Each rotor arm of a survey drone ends in a smooth pod round the motor's frame. Design the half to the left of the arm's upright mid-plane; a mirrored half closes it.

Datum: where the motor's upright axis crosses the arm's axis; x outward, z up.
- The arm is a tube, 44 mm outside and 42.4 inside, ending at x -76. A 3 mm pin enters from below at x -88.
- The pod holds a rigid frame captive. Its ledge is 118.5 across at z 2.4 to 4; its top ring narrows from 98.7 at z 33.9 to 96 at z 35.5.
- A turning cover, 105 across, comes down to z 37.
- An 82 mm air grille closes the underside. Its plane passes through x 7, z -28.9 and rises 7.5 degrees outward.
- The rotor lifts with up to 70 N on the motor's axis.
- Outdoors, in sun and rain. 160 left halves a year.

The frame is wider than the pod's openings, so the shell has to close round it. Splitting it on the arm's mid-plane allows that, and lets each half leave a two-part mould sideways. With 160 of each hand a year, a thin, doubly curved skin justifies moulding. ASA stands the sun.

The body is a half spheroid of 61 mm radius with a 1.5 mm wall, which runs into the arm through a 22 mm blend. It is cut off at z 36, 1 mm under the turning cover, and along the grille's plane below. The rims have 0.6 degrees of draft.

A spigot, 42.1 mm across and 24 long, is bonded into the arm. Half of the pin's hole lies in each shell, so the pin sets the pod upright. With both halves bonded, the neck sees 70 x 76 / 1,930 mm³ = 2.8 MPa, which is low for ASA.

CAD program (CadQuery, mm):

```python
"""Left pod shell. The two halves are bonded round the pod frame, and their seam is filled before painting."""

import cadquery as cq

BOND, TUBE_PLAY = 0.1, 0.3  # glue line, and the play of a moulding that is bonded to a raw tube
DOWEL_D = 3
LEAD_IN = 0.5
TUBE_D = 44
TUBE_WALL = 0.8
TUBE_OUTER = 76
POD_PIN_AT = 88
NECK_BLEND, NECK_BORE, NECK_SPIGOT = 22, 39, 24
POD_R, POD_HALF_HIGH, POD_Z, POD_TOP, POD_WALL, POD_DRAFT = 61, 51, 6.5, 36, 1.5, 0.6
POD_CUT_AT = (7, -28.9)
POD_CUT_TILT = 7.5
ROOM = 400  # size of the trimming blocks


def spheroid(inset=0):
    r, half_high = POD_R - inset, POD_HALF_HIGH - inset
    return (
        cq.Workplane("XZ")
        .moveTo(0, POD_Z - half_high)
        .ellipseArc(r, half_high, -90, 0)
        .ellipseArc(r, half_high, 0, 90)
        .close()
        .revolve(360, (0, 0, 0), (0, 1, 0))
    )


def pod_body(inset, neck):
    """The spheroid, blended into the arm."""
    arm = cq.Plane(origin=(-TUBE_OUTER, 0, 0), xDir=(0, 0, -1), normal=(1, 0, 0))
    return (
        spheroid(inset)
        .union(cq.Workplane(arm).circle(neck / 2).extrude(TUBE_OUTER))
        .edges("%BSPLINE")
        .fillet(NECK_BLEND + inset)
    )


def pod_half():
    """The left side of a pod, seen along the arm. Its rims have draft."""
    spigot, end = TUBE_D / 2 - TUBE_WALL - TUBE_PLAY / 2, -TUBE_OUTER - NECK_SPIGOT  # bonded and pinned into the arm
    plug = (
        cq.Workplane("XZ")
        .polyline([(-TUBE_OUTER, 0), (-TUBE_OUTER, spigot), (end + 2, spigot), (end - 1, spigot - 1.5 * LEAD_IN), (end - 1, 0)])
        .close()
        .revolve(360, (0, 0, 0), (1, 0, 0))
    )
    bore = cq.Workplane("YZ", origin=(end - 1, 0, 0)).circle(NECK_BORE / 2).extrude(NECK_SPIGOT + 1)
    pin = cq.Workplane("XY", origin=(-POD_PIN_AT, 0, -TUBE_D)).circle((DOWEL_D + BOND) / 2).extrude(TUBE_D)

    left = cq.Workplane("XY").box(ROOM, ROOM, ROOM, centered=(True, False, True))
    upright = cq.Workplane("XY").box(ROOM, ROOM, ROOM, centered=(True, True, False))
    above_top = upright.rotate((0, 0, 0), (1, 0, 0), -POD_DRAFT).translate((0, 0, POD_TOP))
    above_cut = (
        upright.rotate((0, 0, 0), (1, 0, 0), POD_DRAFT)
        .rotate((0, 0, 0), (0, 1, 0), -POD_CUT_TILT)
        .translate((POD_CUT_AT[0], 0, POD_CUT_AT[1]))
    )
    inside_end = (
        cq.Workplane("XY")
        .box(ROOM, ROOM, ROOM, centered=(False, True, True))
        .rotate((0, 0, 0), (0, 0, 1), -POD_DRAFT)
        .translate((end, 0, 0))
    )

    return (
        pod_body(0, TUBE_D)
        .union(plug)
        .cut(pod_body(POD_WALL, NECK_BORE))
        .cut(bore)
        .cut(pin)
        .intersect(left)
        .cut(above_top)
        .intersect(above_cut)
        .intersect(inside_end)
    )


result = pod_half()
```
